- Holds a 400 W servo motor in a robot's forearm and lets its belt be tightened.
- Datum: the motor's axis at mid travel, and the seat in the forearm. The belt pulls toward +x.
- Motor: under the plate, 60 mm square flange, 50 mm pilot 3 mm high, four M4 screws from behind on a 70 mm circle at 45°.
- Forearm: four M5 threads at x = -54 and 43, y = ±25. The pocket runs from x = -78 to 58 and y = ±38.
- Travel: 2 mm either way along x.
- An M4 jack screw lies along x, 16 mm above the seat, and pulls from the -x side with up to 200 N.
- Closed, dry space; 150 a year.

The motor must slide and then be clamped, so this is a flat plate with four slots, each 5.5 mm wide with 4 mm of travel. It is 4 mm thick. The 3 mm pilot stays below its upper face, and the M4 motor screws get more than five turns.

The jack screw pulls above the plate, so a tab 24 mm wide and 22 mm high is folded up at the -x end and tapped M4. At 200 N and 14 mm above the plate's middle, the fold bends with 2.8 N m, or 2,800 / (24 x 4² / 6) = 44 MPa. Mild steel S235 carries that and folds well.

The plate is 118 x 68 mm, which leaves room to slide in the pocket. Its pilot hole is 50.4 mm. It is laser cut, folded, tapped and zinc plated.

The model, in build123d:

```python
"""J5 motor plate."""

import math
from collections import namedtuple
from build123d import *

COARSE = {3: 0.5, 4: 0.7, 5: 0.8, 6: 1, 8: 1.25, 10: 1.5, 12: 1.75, 16: 2}
CLEARANCE = {3: 3.4, 4: 4.5, 5: 5.5, 6: 6.6, 8: 9, 10: 11, 12: 13.5, 16: 17.5}
LEAD = 0.5  # lead-in chamfer of bores and spigots
DRILL_POINT = 0.3  # of its diameter
Holes = namedtuple("Holes", "kind way level points d depth through pitch frame", defaults=(False, 0, Location()))


def polar(radius, angle, at=(0, 0)):
    return at[0] + radius * math.cos(math.radians(angle)), at[1] + radius * math.sin(math.radians(angle))


def circle_of(count, d, start=0, at=(0, 0)):
    return tuple(polar(d / 2, start + 360 * k / count, at) for k in range(count))


def both(half):
    return -half, half


def grid(us, vs):
    return tuple((u, v) for u in us for v in vs)


def spot(way, level, at=(0, 0)):
    return Vector({"X": (level, *at), "Y": (at[0], level, at[1]), "Z": (*at, level)}[way[-1]])


def sense(way):
    return -1 if way[0] == "-" else 1


def facing(way, level, at=(0, 0)):
    """A place on a face, with its z pointing out of that face."""
    return Plane(spot(way, level, at), x_dir=(0, 1, 0) if way[-1] == "X" else (1, 0, 0), z_dir=spot(way, sense(way))).location


def tapped(way, level, points, d, depth, through=False, pitch=0):
    return [Holes("tapped", way, level, points, d, depth, through, pitch or COARSE[d])]


Servo = namedtuple("Servo", "name side pilot circle screw flange shaft reach key length brake encoder sockets setback kg torque drum seal", defaults=(0, ()))
WRIST_SERVO = Servo("AC servo motor 400 W 220 V 1.27 N m, 60 flange, 24 V brake, 17-bit absolute encoder", 60, 50, 70, 4, 7, 14, 30, 5, 130, 30, 24, (19, 12), 6.5, 1.6, 1.27)
J5_MOTOR_Y = 55
J5_PLATE = 4
J5_PLATE_SIZE, J5_PLATE_SCREWS, J5_TAB, SLOT_TRAVEL = (-66, 52, 34), grid((-54, 43), (-25, 25)), (24, 22), 4  # about the motor
JACK_Y = 71


def spun(profile):
    """The solid that a profile of (radius, z) sweeps about z."""
    points = [p for p, q in zip(profile, [*profile[1:], profile[0]]) if p != q]
    return Solid.revolve(Face(Wire.make_polygon([(r, 0, z) for r, z in points])), 360, Axis.Z)


def rod(d, start, end, at=(0, 0), way="Z", bore=0, mode=Mode.ADD):
    low, length = min(start, end), abs(end - start)
    add(facing(way, low, at) * spun([(bore / 2, 0), (d / 2, 0), (d / 2, length), (bore / 2, length)]), mode=mode)


def slab(xs, ys, zs, mode=Mode.ADD):
    with Locations((min(xs), min(ys), min(zs))):
        Box(*(abs(b - a) for a, b in (xs, ys, zs)), align=Align.MIN, mode=mode)


def core_depth(row):
    """How deep a blind tapped hole is drilled."""
    return row.depth + 2.5 * row.pitch


def drill(rows):
    for row in rows:
        r, depth = row.d / 2, row.depth + 0.01 * row.through
        profile = [(0, 0), (r, 0), (r, -depth), (0, -depth)]
        if row.kind == "tapped" and not row.through:
            profile[-1:] = [(r - row.pitch / 2, -depth), (r - row.pitch / 2, -core_depth(row)), (0, -core_depth(row))]
        if row.kind == "drilled" and not row.through:
            profile[-1] = (0, -depth - DRILL_POINT * row.d)
        if row.kind == "bored":
            profile[1:2] = [(r + LEAD, 0), (r, -LEAD)]
        tool = spun(profile)
        add([row.frame * facing(row.way, row.level, at) * tool for at in row.points], mode=Mode.SUBTRACT)


def motor_screws(servo):
    return circle_of(4, servo.circle, 45) if servo.side > 40 else circle_of(2, servo.circle, 45)


PILOT_PLAY = 0.4
Fold = namedtuple("Fold", "side reach height wing slot", defaults=(0, ()))
Blank = namedtuple("Blank", "xs ys thickness radius up relief folds")
QUARTER = {"+X": 0, "+Y": 90, "-X": 180, "-Y": 270}


def fold_edge(blank, fold):
    return abs((blank.xs if fold.side[1] == "X" else blank.ys)[fold.side[0] == "+"])


def floor_of(blank, cut_outs=None):
    """What stays flat, with a relief at both ends of each bend."""
    zone = blank.radius + blank.thickness
    with BuildSketch() as floor:
        with Locations((blank.xs[0], blank.ys[0])):
            Rectangle(blank.xs[1] - blank.xs[0], blank.ys[1] - blank.ys[0], align=Align.MIN)
        for fold in blank.folds:
            with Locations(Rot(0, 0, QUARTER[fold.side]) * Pos(fold_edge(blank, fold), 0)):
                Rectangle(2 * zone, 2 * fold.reach, mode=Mode.SUBTRACT)
                with Locations(*grid((0,), both(fold.reach + blank.relief / 2))):
                    Rectangle(2 * zone + blank.thickness, blank.relief, mode=Mode.SUBTRACT)
        if cut_outs:
            add(cut_outs, mode=Mode.SUBTRACT)
    return floor.sketch


J5_BLANK = Blank(J5_PLATE_SIZE[:2], both(J5_PLATE_SIZE[2]), J5_PLATE, J5_PLATE, 1, J5_PLATE, [Fold("-X", J5_TAB[0] / 2, J5_TAB[1])])
J5_PLATE_HOLES = tapped("-Z", 0, motor_screws(WRIST_SERVO), WRIST_SERVO.screw, J5_PLATE, True) + tapped("-X", J5_PLATE_SIZE[0], ((0, JACK_Y - J5_MOTOR_Y),), 4, J5_PLATE, True)


def j5_cut_outs():
    with BuildSketch() as shapes:
        Circle((WRIST_SERVO.pilot + PILOT_PLAY) / 2)
        with Locations(*J5_PLATE_SCREWS):
            SlotCenterToCenter(SLOT_TRAVEL, CLEARANCE[5])
    return shapes.sketch


blank = J5_BLANK
cut_outs = j5_cut_outs()
holes = J5_PLATE_HOLES

zone, up = blank.radius + blank.thickness, blank.up
with BuildPart() as piece:
    extrude(floor_of(blank, cut_outs), blank.thickness, dir=(0, 0, up))
    for fold in blank.folds:
        edge = fold_edge(blank, fold)
        with BuildPart(mode=Mode.PRIVATE) as flange:
            rod(2 * zone, -fold.reach, fold.reach, (edge - zone, up * zone), "Y", 2 * blank.radius)
            slab((edge - zone, edge), both(fold.reach), (0, up * zone), Mode.INTERSECT)
            slab((edge - blank.thickness, edge), both(fold.reach), (up * zone, up * fold.height))
            if fold.wing:
                slab((edge - blank.thickness, edge), both(fold.reach + fold.wing), (up * (zone + blank.thickness), up * fold.height))
            if fold.slot:
                width, centre = fold.slot
                rod(width, edge - zone, edge, (0, up * centre), "X", mode=Mode.SUBTRACT)
                slab((edge - zone, edge), both(width / 2), (up * centre, up * fold.height), Mode.SUBTRACT)
        add(Rot(0, 0, QUARTER[fold.side]) * flange.part)
    drill(holes)

result = piece.part
```
